A brass and wood ornament of about 370 g stands on polished desks. This part goes between the two.

- Covers the underside of a round base, which is 76 mm across with a flat of 74.4 mm inside its rounded edge.
- Must not scratch or mark the desk.
- Must not slide when a finger pushes the ornament sideways with 0.4 N.
- The ornament's centre of mass is 84 mm above the desk, and it has to stand on a 15 degree slope.
- Should not be seen from normal sitting height.
- 1,500 a year.

Felt is soft enough for a polished surface and grips it well enough: with a friction of about 0.3, a weight of 3.6 N resists roughly 1.1 N, well above the 0.4 N push.

A plain disc is quick to cut on a steel-rule die. At 72 mm it stays 1.2 mm inside the flat, so it can be glued on slightly off centre without creeping onto the rounded edge, and it sits 2 mm back from the base's side.

The disc's edge is also the line that the ornament tips over: atan(36 / 84) gives 23 degrees, against the 15 asked. It is 1 mm thick, which lifts the base just clear of the desk.

The model, in CadQuery:

```python
"""Pad."""

import cadquery as cq

PAD_D, PAD_T = 72, 1  # felt

pad = cq.Workplane("XY").circle(PAD_D / 2).extrude(PAD_T)

result = pad
```
